This upright wall carries the right end of a tilting arm's shoulder shaft. Positions are from the shaft's axis and the arm's middle plane. A taper-roller bearing, 62 mm outside and 18 mm wide, has its inner face 61 mm from the middle and pushes inward. The turning base is a 20 mm steel plate with its top 226.5 mm below the axis. Its edge is 59 mm from the middle and runs from 66 mm behind the axis to 58 mm ahead.

The lift drive hangs on a 12 mm pin in a 14 mm bush, 108 mm behind and 150 mm below. At peak, pin and bearing see 2.83 kN each, in opposite directions: a 425 Nm couple. Levers swing up to 56 mm from the middle, and the drive's block reaches 57 mm. The disc on top of the levers rocks over this wall, its underside 41 mm from the axis. Two M8 × 1 switches sit 50 mm behind and 58 mm below, and 8 mm behind and 76 mm below. Yearly need: 60.

The bearing sets the thickness. A 20 mm plate takes a seat 17 mm deep and leaves a 3 mm shoulder against the inward thrust. I laser-cut it from S235, then finish seat and bush bore in one set-up, since their alignment decides how freely the drive swings.

At the foot, a rebate 1 mm deep lets the cheek stand on the base plate's top face, so the weight doesn't hang on screws. Three M8 screws clamp it.

The 425 Nm couple goes through two 8 mm dowels, 96 mm apart. Each takes 425 / 0.096 = 4.4 kN, or 88 MPa in shear, which a hardened pin bears easily. Their holes are reamed through cheek and plate together, with the bearing seats held in line, so these pieces stay a set. Round the bearing, the 78 mm head leaves 8 mm of wall, and 2 mm of air to the disc above. The switches screw straight into the plate.

CAD program (build123d, mm):

```python
"""Right cheek."""

from math import cos, radians, sin, tan
from build123d import *

TUBE = 40
LOW_RAIL = 394
SKIM = 0.5
BED_T, TABLE_T, GUIDE_H, SEAT_DEEP = 15, 15, 30, 2.5  # slides under the base plate; here they only set its height
BED_LOW = LOW_RAIL + TUBE / 2 - SKIM
BED_TOP = BED_LOW + BED_T - SEAT_DEEP
X_TOP = BED_TOP + GUIDE_H + TABLE_T - SEAT_DEEP
Y_TOP = X_TOP + GUIDE_H + TABLE_T
SHOULDER_TRIP = 17.3
RING_LOW = Y_TOP - 4
RING_H = 22
DISC_T = 10
SHIM_T = 2
SECTOR_LOW = RING_LOW + RING_H + SHIM_T
TURRET_LOW, TURRET_T, TURRET_HALF, TURRET_REAR = SECTOR_LOW + DISC_T, 20, 58, -66
CHEEK_T, CHEEK_REBATE, CHEEK_SCREWS, CHEEK_PINS, CHEEK_PIN_D = 20, 1, (-30, 0, 26), (-54, 42), 8
SHOULDER_Z = 790
LEVER = 150
SHAFT_SEAT = 61
TRUNNION_X = -108
LEVER_EDGE = Vector(-30.7, -70)  # the spot on the lever's rear edge that the two switches see
Z_SENSORS = [(round(p.X), round(SHOULDER_Z + p.Y)) for p in (LEVER_EDGE.rotate(Axis.Z, a) for a in (-SHOULDER_TRIP, SHOULDER_TRIP))]
TIGHT = 0.03  # interference of bearing seats and pins
THREAD = {3: (0.5, 3.4, 5.5, 6.5), 4: (0.7, 4.5, 7, 8), 5: (0.8, 5.5, 8.5, 10), 6: (1, 6.6, 10, 11), 8: (1.25, 9, 13, 15), 10: (1.5, 11, 16, 18), 12: (1.75, 13.5, 18, 20)}
X = Vector(1, 0, 0)
Y = Vector(0, 1, 0)
CUT = Mode.SUBTRACT


def across(axis, at):
    """The plane square to an axis; its coordinates are y, z across X; x, z across Y; x, y across Z."""
    return Plane(axis * at, x_dir=Y if axis == X else X, z_dir=-Y if axis == Y else axis)


def polar(r, angle):
    return (r * cos(radians(angle)), r * sin(radians(angle)))


def figure(plane, *corners):
    """A polygon; a third number rounds that corner."""
    with BuildSketch() as sketch:
        Polygon(*[c[:2] for c in corners], align=None)
        for u, v, r in (c for c in corners if len(c) == 3):
            fillet(sketch.vertices().sort_by_distance((u, v, 0))[0], r)
    return plane * sketch.sketch


def prism(axis, a, b, *corners, mode=Mode.ADD):
    extrude(figure(across(axis, a), *corners), amount=abs(b - a), dir=axis * (b - a), mode=mode)


def slab(axis, a, b, u0, u1, v0, v1, r=0, mode=Mode.ADD):
    prism(axis, a, b, *[(u, v, r) if r else (u, v) for u, v in ((u0, v0), (u1, v0), (u1, v1), (u0, v1))], mode=mode)


def pegs(axis, a, b, d, spots=((0, 0),), mode=Mode.ADD):
    with BuildSketch(across(axis, a)) as sketch:
        with Locations(*spots):
            Circle(d / 2)
    extrude(sketch.sketch, amount=abs(b - a), dir=axis * (b - a), mode=mode)


def hole(points, along, d, depth, kind="drill", blind=False, sink=0, pitch=0):
    """Holes from points on a face. A blind one that is tapped or reamed has its drilled pilot beyond; a seat has a lead-in."""
    r, sink = d / 2, d + 1 if kind == "seat" else sink
    side = [(sink / 2, 0), (r, sink / 2 - r)] if sink else [(r, 0)]
    pilot, past = ((d - pitch) / 2, 2 * pitch) if kind == "tap" else (r - 0.1, 0.6) if kind == "ream" else (r, 0)
    floor = [(pilot, depth)] * bool(past) + [(pilot, depth + past)] * bool(past) + [(0, depth + past + pilot * tan(radians(31)))] if blind else [(0, depth)]
    tool = Solid.revolve(figure(Plane.XZ, (0, 0), *side, (r, depth), *floor).face(), 360, Axis.Z)
    add([Plane(p, z_dir=along) * tool for p in points], mode=CUT)


def cleared(points, along, m, depth, sunk=False):
    hole(points, along, THREAD[m][1], depth, sink=2.24 * m if sunk else 0)


def tapped(points, along, m, depth, blind=False, pitch=None):
    hole(points, along, m, depth, "tap", blind, pitch=pitch or THREAD[m][0])


def reamed(points, along, d, depth, blind=False):
    hole(points, along, d, depth, "ream", blind)


def seat(point, along, d, depth):
    hole([point], along, d, depth, "seat")


side = -1

inner, outer, low = side * TURRET_HALF, side * (TURRET_HALF + CHEEK_T), TURRET_LOW - SHOULDER_Z
with BuildPart() as part:
    prism(Y, inner, outer, (TURRET_REAR, low + 1), (52, low + 1), (52, low + 40), (39, 0), polar(39, 148), (TRUNNION_X - 22, 16 - LEVER, 20), (TRUNNION_X - 22, -16 - LEVER, 20), (TURRET_REAR, low + 40, 20))
    pegs(Y, inner, outer, 78)
    seat((0, outer, 0), -side * Y, 62 - TIGHT, TURRET_HALF + CHEEK_T - SHAFT_SEAT)
    pegs(Y, inner, outer, 54, mode=CUT)
    reamed([(TRUNNION_X, outer, -LEVER)], -side * Y, 14 - TIGHT, CHEEK_T)
    slab(Y, inner, inner + side * CHEEK_REBATE, TURRET_REAR - 10, TURRET_HALF, low, low + TURRET_T, mode=CUT)
    cleared([(x, outer, low + TURRET_T / 2) for x in CHEEK_SCREWS], -side * Y, 8, CHEEK_T)
    reamed([(x, outer, low + TURRET_T / 2) for x in CHEEK_PINS], -side * Y, CHEEK_PIN_D - TIGHT, CHEEK_T)  # reamed together with the base plate; 4.4 kN each at the peak couple of 425 Nm
    tapped([(x, outer, z - SHOULDER_Z) for x, z in Z_SENSORS], -side * Y, 8, CHEEK_T, pitch=1)  # M8 x 1, for the two switches

result = part.part
```
